- Body of a 1.1 kg hand vacuum that also docks in a robot. It joins bin, fan, filter cap and handle. 150,000 a year.
- Datum: its axis; x along it, heights from it.
- Bin rim at x -40, filter cap rim at x +48. Both slip over it, 80.0 mm inside, 7.6 mm from the rim, where a 1.5 mm silicone ring seals. Two slots in each lock by a 12° twist onto 3 mm lugs 3.4 mm inside the rim.
- Fan tube: 74.4 mm flange seated at x +30, entering from the cap's side; three screws on radius 33.
- Robot's air duct: opening 46 x 15 mm, x -20 to +26, 10 to 25 below the axis, on a face leaning 20°; a soft lip presses round it.
- Inlet flap: rubber, lying on the bore over that opening; three studs in 2.4 mm holes at x -12, +3 and +18, 3 below the axis.
- Handle: two posts, 16.3 high from +3.0, at x -4 and +42.8, 51 behind.
- Suction up to 30 kPa; drops and knocks.
- Room: 43 mm radius, except at inlet and handle.

Everything in the hand unit hangs on this piece, and it will be dropped, so it is moulded in tough polycarbonate. The tool splits along the axis, with a core from each end.

The tube is 79.6 mm outside and 108 mm long, with 2.2 mm walls at its ends. Under the seal grooves 1.2 mm is left. At 30 kPa the hoop stress there is 0.03 x 39.8 / 1.2 = 1 MPa, so handling sets the wall.

A 2 mm bulkhead with a 60 mm hole backs the fan's flange. Suction pulls the flange onto it, with about 85 N over the hole, and not against the screws.

Each seal groove is 1.05 mm deep. That squeezes the ring by 18 %: enough to seal, yet a hand can still turn the cups. Moulded lugs take the twist locks.

The inlet has a flange round it as a seat for the lip. Ears above and below each handle post take a screw from both sides. A spout between one pair leads the exhaust into the handle.

The model, in build123d:

```python
"""Barrel. Its axis runs along x at y = 40, z = 53.5; the handle is toward +y."""

import math
from build123d import *

DRAFT = 0.5
WALL = 2
SIDES = (1, -1)  # above and below the axis
CLEAR = 2.9
SMALL_PILOT = 1.75
SMALL_BOSS = 4.8
PORT_X0, PORT_X1, PORT_Z0, PORT_Z1, PORT_LEAN = -20, 26, 28.5, 43.5, 20  # the air joint to the hand unit
UNIT_Y = 40
UNIT_Z = 53.5
BARREL_R = 39.8
CUP_R = 41.9
CUP_X1 = -40
CAP_X0 = 48
SPIGOT = 10
BULKHEAD_X = 30
LUG_D = 3
HANDLE = (-102, 82, 82.3)  # its two ends and its front
GRIP_Z = 56.5
SPINE_Y, EARS, EAR_W, EAR_T, EAR_SEAT, VENT_X0, VENT_X1 = 91, (-4, 42.8), 9.8, 6, 2.4, 33.5, 46
UPPER_EAR_Z = 72.8
UPPER_EAR_TOP = 75.9
FLAP_STUDS = (-12, 3, 18)
FLAP_Z = 50.5
SEAL_GROOVE = 1.05
BULKHEAD_SCREWS = 33


def polar(radius, degrees, about=(0, 0)):
    return (about[0] + radius * math.cos(math.radians(degrees)), about[1] + radius * math.sin(math.radians(degrees)))


UNIT_AT = (UNIT_Y, UNIT_Z)
PLANES = {"Z": (Plane.XY, 1), "X": (Plane.YZ, 1), "Y": (Plane.XZ, -1)}  # sketches are in x-y, y-z and x-z


def outline(points):
    """A polygon; a third number rounds that corner."""
    with BuildSketch() as sketch:
        Polygon(*(p[:2] for p in points), align=None)
        for p in points:
            if len(p) > 2 and p[2] > 0:
                fillet(sketch.vertices().sort_by_distance((*p[:2], 0))[0], p[2])
    return sketch.face()


def rect(x0, x1, y0, y1, radius=0):
    with BuildSketch() as sketch, Locations(((x0 + x1) / 2, (y0 + y1) / 2)):
        if radius:
            RectangleRounded(abs(x1 - x0), abs(y1 - y0), radius)
        else:
            Rectangle(abs(x1 - x0), abs(y1 - y0))
    return sketch.face()


def discs(diameter, places):
    with BuildSketch() as sketch, Locations(*(p[:2] for p in places)):
        Circle(diameter / 2)
    return sketch.faces()


def disc(diameter, at=(0, 0)):
    return discs(diameter, [at])[0]


def hull(*circles):
    """The band round circles (x, y, radius)."""
    outermost = [max(circles, key=lambda c: Vector(c[:2]).dot(Vector(polar(1, a + 0.3))) + c[2]) for a in range(360)]
    ring = [c for c, before in zip(outermost, outermost[-1:] + outermost) if c != before]
    turns = [math.degrees(math.atan2(b[1] - a[1], b[0] - a[0]) - math.acos((a[2] - b[2]) / math.dist(a[:2], b[:2]))) for a, b in zip(ring, ring[1:] + ring)]
    with BuildSketch() as sketch:
        with BuildLine():
            for c, after, start, end in zip(ring, ring[1:] + ring, turns[-1:] + turns, turns):
                ThreePointArc(*(polar(c[2], start + (end - start) % 360 * t, c) for t in (0, 0.5, 1)))
                Line(polar(c[2], end, c), polar(after[2], end, after))
        make_face()
    return sketch.face()


def prism(sketch, start, end, taper=DRAFT, on="Z", blend=0):
    """A sketch drawn along an axis from start to end, narrowing by its draft; blend rounds the far edge."""
    plane, sign = PLANES[on]
    base, way, solids = plane.offset(sign * start), plane.z_dir * sign * (end - start), []
    for face in [f for item in (sketch if isinstance(sketch, list) else [sketch]) for f in item.faces()]:
        solid = Solid.extrude(base * face, way)
        if taper:
            solid = solid.draft([f for f in solid.faces() if abs(f.normal_at().dot(plane.z_dir)) < 0.5], Plane(base.origin, z_dir=way), taper)
        if blend:
            solid = solid.fillet(blend, solid.faces().sort_by(Axis((0, 0, 0), way))[-1].edges())
        solids.append(solid)
    return solids[0] if len(solids) == 1 else solids


def pad(*args, **words):
    add(prism(*args, **words))


def pocket(*args, **words):
    add(prism(*args, **words), mode=Mode.SUBTRACT)


def spun(profile, at=(0, 0), on="Z"):
    """A profile of (radius, height) turned about an axis."""
    with BuildPart() as part:
        with BuildSketch(Plane.XZ):
            add(outline(profile))
        revolve(axis=Axis.Z)
    return part.solid().moved(PLANES[on][0].location * Pos(*at))


def lean(depth, taper=DRAFT):
    return depth * math.tan(math.radians(taper))


def port_outline(by):
    return rect(PORT_X0 - by, PORT_X1 + by, PORT_Z0 - by, PORT_Z1 + by, 3 + by)


def port_face(by=0, tilt=0):
    """What lies behind the slanted face of the air joint, in the y-z plane."""
    at = polar(CUP_R + 0.1 + by, 180 + PORT_LEAN, UNIT_AT)
    return outline([polar(40, 90 + PORT_LEAN + tilt, at), polar(40, 270 + PORT_LEAN + tilt, at), (100, 0), (100, 100)])


LUGS_X = (CUP_X1 - 3.4, CAP_X0 + 3.4)
SEALS_X = (CUP_X1 - 7.6, CAP_X0 + 7.6)


def barrel_bores(past=0):
    return [prism(disc(75.2 + 2 * lean(past), UNIT_AT), CUP_X1 - SPIGOT - past, BULKHEAD_X - WALL, on="X"), prism(disc(75.2 + 2 * lean(past), UNIT_AT), CAP_X0 + SPIGOT + past, BULKHEAD_X, on="X")]


def bulkhead_screws():
    return [polar(BULKHEAD_SCREWS, 30 + 120 * k, UNIT_AT) for k in range(3)]


def ear_wells():
    return prism([rect(x - 2.8, x + 2.8, UNIT_Y + BARREL_R + 0.2, SPINE_Y + 2.8, 1.8) for x in EARS], GRIP_Z - EAR_T, GRIP_Z - EAR_SEAT)


def ear_gaps(end=SPINE_Y + 5):
    """Between the lower and the upper ears, where the handle's floor and bosses slide in."""
    root = HANDLE[2] - 0.2
    wider = lean(SPINE_Y - 4 - root)
    return prism([rect(x - 6, x + 6, GRIP_Z + wider, UPPER_EAR_Z - wider) for x in EARS], root, end, -DRAFT, "Y")


def ear_hollow():
    """Between the two gussets of the upper ear that has no spout under it."""
    return prism(rect(EARS[0] - 3, EARS[0] + 3, GRIP_Z + 0.5, UPPER_EAR_Z - 0.1, 1), HANDLE[2], 66, on="Y")


def flap_stud_holes():
    return prism(discs(2.4, [(x, FLAP_Z) for x in FLAP_STUDS]), -2, 6, 0, "Y")


def barrel_blank():
    x0, x1, r = CUP_X1 - SPIGOT, CAP_X0 + SPIGOT, BARREL_R
    collar = lambda x, s: [(r, x), (r + 1.4, x + s * 0.05), (r + 1.4, x + s * 1.4), (r, x + s * 1.45)][::s]
    groove = lambda x: [(r, x - 1.05), (r - SEAL_GROOVE, x - 1), (r - SEAL_GROOVE, x + 1), (r, x + 1.05)]
    with BuildPart() as part:
        # Exhaust spout, and two pairs of ears that take the handle between them
        pad([rect(a, b, 65, HANDLE[2] - 0.2) for a, b in ((VENT_X0 - 1.7, EARS[1] + EAR_W / 2), (EARS[0] - EAR_W / 2, EARS[0] + EAR_W / 2))], UNIT_Z, UPPER_EAR_TOP)
        for face in (GRIP_Z + 0.2, GRIP_Z - EAR_T):
            pad([rect(x - EAR_W / 2, x + EAR_W / 2, 76, SPINE_Y + 5, 2) for x in EARS], UNIT_Z, face, 1)
        pad([rect(x - EAR_W / 2 + 0.4, x + EAR_W / 2 - 0.4, 76, SPINE_Y + 4.5, 2) for x in EARS], UPPER_EAR_Z - 0.1, UPPER_EAR_TOP, 1)
        add([*ear_wells(), *ear_gaps(), ear_hollow()], mode=Mode.SUBTRACT)
        pocket(discs(CLEAR, [(x, SPINE_Y) for x in EARS]), UPPER_EAR_TOP, UNIT_Z, 0)
        add(spun([(0, x0), (r - 0.4, x0), (r, x0 + 0.6), *groove(SEALS_X[0]), *collar(CUP_X1, 1), *collar(CAP_X0, -1), *groove(SEALS_X[1]), (r, x1 - 0.6), (r - 0.4, x1), (0, x1)], UNIT_AT, "X"))
        for s in SIDES:
            pad(discs(LUG_D, [(x, UNIT_Y) for x in LUGS_X]), UNIT_Z + s * (r - 1), UNIT_Z + s * (CUP_R - 0.2), 1)
        # Inlet with its slanted face
        add(prism(rect(PORT_X0 - 3.3, PORT_X1 + 3.3, PORT_Z0 - 4.4, PORT_Z1 + 3.3, 6.3), 20, -5, on="Y") & prism(port_face(), -40, 40, 0, "X"))
    return part.part


def vent_outline():
    return rect(VENT_X0, VENT_X1, 59.5, UPPER_EAR_Z - 0.1, 1.5)


with BuildPart() as part:
    add(barrel_blank())
    add(barrel_bores(), mode=Mode.SUBTRACT)
    pocket(disc(60, UNIT_AT), BULKHEAD_X, BULKHEAD_X - WALL, 0, "X")
    pad([hull((*p, SMALL_BOSS / 2), (*polar(37, 30 + 120 * k, UNIT_AT), 1.2)) for k, p in enumerate(bulkhead_screws())], BULKHEAD_X - 1, BULKHEAD_X - 7, on="X")
    pocket(discs(SMALL_PILOT, bulkhead_screws()), BULKHEAD_X, BULKHEAD_X - 6, on="X")
    pocket(port_outline(0), -5, 20, on="Y")
    add(flap_stud_holes(), mode=Mode.SUBTRACT)
    pocket(vent_outline(), HANDLE[2], 66, on="Y")

result = part.part
```
